Each arm of a toy robot hangs on two parallel links, and this is the front one, used on the left and on the right. At the shoulder it turns in a carrier's hole, 6.2 mm across and 3.1 mm long; the hole's axis and lower face are the datum. A 2.2 mm screw with an 8 mm flange closes the top. The elbow is a 2 mm steel pin 30 mm away, between cheeks at z = -8.3 and -2.4. The other link's lever sweeps over the part at z = -2.5. The arm swings by 68°. Round the hole the carrier has a pad, 5.5 mm in radius and 1.7 mm high, with a flat end 1.5 mm beside the axis, parallel to the line from shoulder to elbow when the arm is open, where it can be stopped. A push on the hand puts 41 N downward on the elbow. 400,000 a year.

I make the bar symmetrical about its length, so one mould serves both sides.

The bar is 4 mm wide and 5.5 mm high, set down 0.2 mm so that the lever passes over it. The eye has a 2.2 mm bore for the pin. At the shoulder an 8.4 mm hub rises to the carrier, and a stud 6 mm across goes through it and takes the screw. The stud is 0.2 mm longer than the bearing needs, so it turns when the screw is tight. The hub is cored from below to avoid a sink mark.

A finger 3 mm wide stands beside the stud and meets the pad's flat end when the arm is open. A pull on the arm then ends at the shoulder.

The push decides the material. The finger stiffens the bar as far as 5.4 mm from the axis. At its end, 41 x 24.6 = 1,009 N mm on 4 x 5.5² / 6 = 20.2 mm³ gives 50 MPa, a quarter more than the 40 MPa or so that ABS bears. The elbow pin's fit shares some of it as twist; this must be tested. I don't count on that, so I mould the bar in nylon with 30 % glass, which bears about 100 MPa even when moist, twice the stress. In room air it takes up water and grows by less than 0.1 mm over its 30 mm; the play in its holes allows that.

CAD program (CadQuery, mm):

```python
"""Front bar, in nylon with 30 % glass. Along x from its stud; the lower face of the carrier's hole is at z = 153.5. Its top is set down where the other link's lever passes over it."""

import cadquery as cq

DRAFT = 0.7
GAP = 0.1  # play between the bar and the carrier
RUNNING = 2.2  # hole that turns on a shaft
LEAD = 0.3  # chamfer at the mouth of a bore
PILOT = 1.7
BAR = 30
BAR_Z = (145.3, 151)
BAR_W = 4
BAR_EYE = 5
STUDS = (6, 5.2)
HUBS = (8.4, 6)
STUD_SEAT = 156.6
FINGER_L = 5.4
FINGER_W = 3
YOKE_Z = (153.5, 155)
CARRIER_Z = (155.2, 157)


def level(z, x=0):
    """A horizontal workplane at height z, with its origin at x along the bar."""
    return cq.Workplane("XY", origin=(x, 0, z))


def pilot(mouth, end):
    """The cored hole for a tapping screw."""
    return level(mouth).circle((PILOT + 0.05) / 2).extrude(end - mouth, taper=DRAFT)


def stud_edge(stud, top):
    """The chamfer on the stud's end."""
    r = stud / 2
    return (
        cq.Workplane("XZ")
        .polyline([(r, top - LEAD), (r + 0.5, top - LEAD), (r + 0.5, top + LEAD), (r - 2 * LEAD, top + LEAD)])
        .close()
        .revolve(360, (0, 0, 0), (0, 1, 0))
    )


(z0, z1), shoulder = BAR_Z, YOKE_Z[0] - GAP
top = STUD_SEAT + GAP
parting = z1 - 0.2

# bar, hub and eye, narrowing downward
bar = (
    level(parting, BAR / 2)
    .slot2D(BAR + BAR_W, BAR_W)
    .extrude(z0 - parting, taper=DRAFT)
    .union(level(parting).circle(HUBS[0] / 2).extrude(z0 - parting, taper=DRAFT))
    .union(level(parting, BAR).circle(BAR_EYE / 2).extrude(z0 - parting, taper=DRAFT))
)

# eye, hub, stud and finger above
bar = (
    bar.union(level(parting, BAR).circle(BAR_EYE / 2).extrude(z1 - parting))
    .union(level(parting).circle(HUBS[0] / 2).extrude(shoulder - parting, taper=DRAFT))
    .union(level(shoulder).circle((STUDS[0] + 0.05) / 2).extrude(top - shoulder, taper=DRAFT))
    .union(level(parting, FINGER_L / 2).rect(FINGER_L, FINGER_W).extrude(CARRIER_Z[0] - GAP - parting, taper=DRAFT))
)

# the elbow's bore, with a chamfer at its lower mouth
bar = bar.cut(level(z0 - 1, BAR).circle(RUNNING / 2).extrude(z1 - z0 + 2))
bar = bar.faces("<Z").edges(cq.selectors.RadiusNthSelector(0)).chamfer(LEAD)

# the pilot in the stud, the chamfer on the stud's end, and the hollow under the hub
result = (
    bar.cut(pilot(top, top - 5.2))
    .cut(stud_edge(STUDS[0], top))
    .cut(level(z0 - 1).circle((HUBS[0] - 4.4) / 2).extrude(z1 - 0.6 - (z0 - 1), taper=DRAFT))
)
```
